While our load port maps the wafers in a pod, its lift carriage must sink evenly. It rests on a pad that a throttled air cylinder lowers over 325 mm. Please design that pad.

It mounts on the upright front face of a guided saddle, 11 mm wide and 36 mm high, which has two M5 threads, 11 mm above and 11 mm below its middle. Measured from the middle of that face, the carriage lands 15.5 mm toward the port's middle, 8 mm forward and 30 mm down. A bought M8 stop bolt meets it there, pointing up. The bolt's head is 12 mm across and 6 mm high with its urethane pad, and has 24 mm of thread below it. The landing height must be adjustable, so that the carriage reaches its own lower stop before the cylinder reaches its end.

The carriage presses down with 128 N of weight and 80 N of air. Room side of the wall, 5 to 30 °C, wiped with alcohol. We need 400 a year.

The landing point lies beside and below the saddle's face, so the pad is an L: a leg on the saddle and a tongue under the bolt. One profile cut from 16 mm flat bar in 6061 gives both, and the piece is anodised.

The leg is 11 mm wide, like its seat, and is held by two M5 screws 22 mm apart. The load of 208 N acts 15.5 mm beside its centreline. At the lower screw's hole that gives 208 x 15.5/282 = 11 MPa of bending and 2 MPa of tension, which is little for 6061-T6. A 5 mm radius fills the inner corner.

The tongue is 12 mm thick, which gives the M8 thread one and a half diameters. Its top is 8 mm below the landing point. The bolt's head takes 6 mm of that and 2 mm remain for setting it lower. A nut underneath locks it. With the bolt in the middle of the 16 mm, 4 mm of metal stand on either side of the thread.

The model, in FreeCAD:

```python
"""Scan pad. The carriage's dog lands on the stop bolt in its tongue where the scan begins.

The origin is on the cylinder's axis; the middle of the saddle's face lies at (23, -29.5, 0). x points forward, z up, and -y toward the port's middle.
"""

import FreeCAD as App
import Part
from FreeCAD import Vector
import math

X, Z = Vector(1, 0, 0), Vector(0, 0, 1)
CLEARANCE = {2: 2.4, 2.5: 2.9, 3: 3.4, 4: 4.5, 5: 5.5, 6: 6.6, 8: 9}

SCAN_START = 50
PLATE_FRONT = 16
PIVOT_Z = 647
LIFT_GUIDE_H = 24
CARRIAGE_T = 12
CARRIAGE_X = PLATE_FRONT + LIFT_GUIDE_H + CARRIAGE_T
CARRIAGE = Vector(CARRIAGE_X, 0, PIVOT_Z)
RODLESS_H = 40
SCAN_SIDE = 46
SCAN_CYLINDER = Vector(PLATE_FRONT + RODLESS_H, 153, 643)
SLIDER_FLOAT = 1
SADDLE_WALL, SADDLE_WALL_H, SCAN_PAD_T = 11, 36, 16
SADDLE_Y = -(SCAN_SIDE + SADDLE_WALL) / 2 - SLIDER_FLOAT
SADDLE_SCREW_D, SADDLE_SCREW_PITCH = 5, 22
SCAN_DOG = Vector(0, 108, 16)
SCAN_LANDING = CARRIAGE + SCAN_DOG - SCAN_CYLINDER - Z * SCAN_START
SCAN_BOLT = Vector((SCAN_SIDE + SCAN_PAD_T) / 2, SCAN_LANDING.y, SCAN_LANDING.z)  # set so that the carriage meets its lower stop before the slider its cover
STOP_X = (8, 20)
FILLET = 5


def span(size, middle=0):
    return (middle - size / 2, middle + size / 2)


tongue, leg = [SCAN_LANDING.z - depth for depth in STOP_X], span(SADDLE_WALL, SADDLE_Y)
face_x = SCAN_SIDE / 2
tip = SCAN_LANDING.y - SCAN_PAD_T / 2

# Outline of leg and tongue, with the inner corner rounded
outline = Part.makePolygon([Vector(face_x, y, z) for y, z in [
    (leg[0] - FILLET, tongue[0]),
    (tip, tongue[0]),
    (tip, tongue[1]),
    (leg[1], tongue[1]),
    (leg[1], SADDLE_WALL_H / 2),
    (leg[0], SADDLE_WALL_H / 2),
    (leg[0], tongue[0] + FILLET),
]])
inset = FILLET * (1 - math.sqrt(0.5))
corner = Part.Arc(
    Vector(face_x, leg[0], tongue[0] + FILLET),
    Vector(face_x, leg[0] - inset, tongue[0] + inset),
    Vector(face_x, leg[0] - FILLET, tongue[0]),
).toShape()
pad = Part.Face(Part.Wire(outline.Edges + [corner])).extrude(X * SCAN_PAD_T)

holes = [Part.makeCylinder(8 / 2, STOP_X[1], SCAN_BOLT, -Z)]  # M8
for z in span(SADDLE_SCREW_PITCH):
    holes.append(Part.makeCylinder(CLEARANCE[SADDLE_SCREW_D] / 2, SCAN_PAD_T, Vector(face_x, SADDLE_Y, z), X))

result = pad.cut(holes)
Part.show(result)
```
